Six pillars hold the roof plate of a small quadcopter 20 mm above its deck, which comes to 36,000 pillars a year. An M2 screw enters each end along the axis and reaches up to 4.5 mm into the pillar. The battery pack rests on the roof and puts at most 3 N on one pillar; the whole frame vibrates. The nearest neighbour is the edge of a circuit board, 2.5 mm from the pillar's axis. On two of the six, soft mounts are pushed over the outside and take their bore from the pillar.

Three newtons is almost nothing for a metal pillar, so the thread and the room around it set the size. A diameter of 3.5 mm leaves 0.75 mm of wall round an M2 thread and 0.75 mm of air to the board's edge.

The pillar is turned from 6061-T6 bar, which is light and takes a thread well. Its length of 20 mm is the spacing of the plates. Each end is tapped 5.5 mm deep, 1 mm more than the longest screw needs, and drilled 1.2 mm deeper for the tap's lead. Between the two drillings 6.6 mm of solid bar remains. Both ends are alike, so it can't be fitted the wrong way up. Chamfers of 0.2 mm help the soft mounts on.

The part in build123d (millimetres):

```python
"""Standoff."""

from build123d import *

SCREW = 2
PITCH = 0.4
BAY = 20
POST_D = 3.5
POST_THREAD = 5.5
UP = (Align.CENTER, Align.CENTER, Align.MIN)
DOWN = (Align.CENTER, Align.CENTER, Align.MAX)
length = BAY

with BuildPart() as post:
    Cylinder(POST_D / 2, length, align=UP)
    chamfer(post.edges().filter_by(GeomType.CIRCLE), 0.2)
    with Locations(Location((0, 0, length)), Rot(180, 0, 0)):
        Cylinder(SCREW / 2, POST_THREAD, align=DOWN, mode=Mode.SUBTRACT)
        Cylinder((SCREW - PITCH) / 2, POST_THREAD + 3 * PITCH, align=DOWN, mode=Mode.SUBTRACT)

result = post.part
```
